- A racing quadcopter's battery lead must be tied down in the middle of the frame, so that it can't whip into the rear propellers.
- Datum: centre plane of the frame, Y toward the tail from the board stack, heights from the underside of the top plate.
- Two upright standoffs are available, at (±12.6, 37.6): 5 mm across, 5.5 over the knurled ends, 25 mm long. They have no free threads.
- The top plate lies directly above. It has an opening 6.6 mm wide, from Y 38 to 47 on the centre plane, through which a cable tie can be threaded.
- The lead is tugged whenever the battery is changed, and in crashes.
- Make 1,200 a year. Flexible plastic can't be printed in the shop.

What the tie needs is a bar that it can pass round. The bar runs across the frame from Y 42.6 to 45.1, under the opening in the top plate, which leaves a gap ahead of it and one behind. The tie goes down through one and up through the other.

At each end the bar joins a block with a 4.9 mm bore. The blocks stretch over the 5 mm standoffs and hold by their grip, so no thread is needed. Around each bore is nearly 2 mm of wall or more.

TPU gives the stretch, and lets the bar yield to a tug. Since it can't be printed here, it is injection moulded. The whole guide is one outline, 6 mm high with 1° of draft, so a plain mould without slides makes it. A 0.4 mm lead-in at both ends of the bores helps them over the knurl.

The model, in CadQuery:

```python
"""Lead guide. Origin in its upper face, under the top plate."""

import cadquery as cq

ROOT_POST_X, ROOT_POST_Y = 12.6, 37.6
POST_D = 5
DRAFT = 1
SLEEVE_LEAD = 0.4
SLEEVE_BORE = POST_D - 0.1  # stretched over the knurl, and tight on the waist too
GUIDE_H = 6
GUIDE_EDGE = [
    (8.2, 42.6, 1.5), (8.2, 33, 2), (12.5, 28.8, 1), (17.1, 34.4, 2.5), (17.1, 39, 2.5),
    (12.5, 45.1, 2)]  # the bar that the battery lead is tied to


def whole(half):
    """All corners of a symmetric outline, from those of its right half."""
    return half + [(-x, *rest) for x, *rest in reversed(half)]


def outline(corners):
    """A polygon with rounded corners; a corner is (x, y, its own radius)."""
    points = [(x, y) for x, y, r in corners]
    sketch = cq.Sketch().polygon(points + points[:1])
    for x, y, r in corners:
        sketch = sketch.reset().vertices(cq.selectors.NearestToPointSelector((x, y, 0))).fillet(r)
    return sketch.reset()


GUIDE_POSTS = [(-ROOT_POST_X, ROOT_POST_Y), (ROOT_POST_X, ROOT_POST_Y)]


def sleeve_bore(height):
    """A bore from z = 0 down that stretches over a standoff, with a lead-in at both ends."""
    r = SLEEVE_BORE / 2
    return (
        cq.Workplane("XZ")
        .polyline([(0, -height), (r + SLEEVE_LEAD, -height), (r, SLEEVE_LEAD - height),
                   (r, -SLEEVE_LEAD), (r + SLEEVE_LEAD, 0), (0, 0)])
        .close()
        .revolve(360, (0, 0, 0), (0, 1, 0))
    )


piece = cq.Workplane("XY").placeSketch(outline(whole(GUIDE_EDGE))).extrude(-GUIDE_H, taper=DRAFT)
for x, y in GUIDE_POSTS:
    piece = piece.cut(sleeve_bore(GUIDE_H).translate((x, y, 0)))

result = piece
```
